Each hinge in a small robot's plastic track turns on one pin. 168,000 are needed a year.

- The hinge is 35.5 mm wide. Measured from the edge where the pin's last end goes in, one link's outer knuckle fills the first 6.05 mm, and the next link's first knuckle starts at 6.25 mm.
- Bores: 1.25 mm in the first link's four knuckles, 1.4 mm in the next link's three.
- The pin must hold fast in the first link and let the next turn freely.
- Neither end may stand out of the hinge, where it could scratch floors or catch.
- It is pressed in through seven knuckles that may not quite line up, and users must be able to push it out again.
- Pull across the hinge: 40 N. Indoor air, no lubrication.

One end must grip and the rest must run, so the pin has two diameters. The plain shank is 1.2 mm, free in both bores. The last 4.5 mm is upset to 1.26 mm and given a diamond knurl, whose crests of 1.35 mm bite into the 1.25 mm bore while the plastic settles in the grooves.

At 33.5 mm long the pin lies 1 mm below each edge of the hinge. Its knurl then ends 5.5 mm in, inside the outer knuckle, and never reaches the link that turns.

The leading end tapers to 0.7 mm over 1 mm and draws the knuckles into line as it passes. The user pushes on the same end to drive the pin out.

Stainless 304 wire suits the number needed: it is cut, pointed and upset in one blow, then knurled and tumbled. No material is turned away. Six shear planes share the 40 N, about 7 N each, so strength does not decide the diameter.

The part in OpenSCAD (millimetres):

```openscad
// Track pin. Its knurled end, on top, grips a link's outer knuckle; the next link turns on the plain shank.

$fn = 96;

edge = 0.3;
hinge_width = 35.5;

// sunk at both ends; the point draws the knuckles into line
pin_d = 1.2;
pin_sunk = 1;
point_d = 0.7;
point_l = 1;
pin_l = hinge_width - 2 * pin_sunk;

knurl_d = 1.26;
knurl_l = 4.5;

pin_profile = [
    [0, 0],
    [point_d / 2, 0],
    [pin_d / 2, point_l],
    [pin_d / 2, pin_l - knurl_l - edge],
    [knurl_d / 2, pin_l - knurl_l],
    [knurl_d / 2, pin_l],
    [0, pin_l]
];

module pin() {
    rotate_extrude()
        polygon(pin_profile);
}

pin();
```
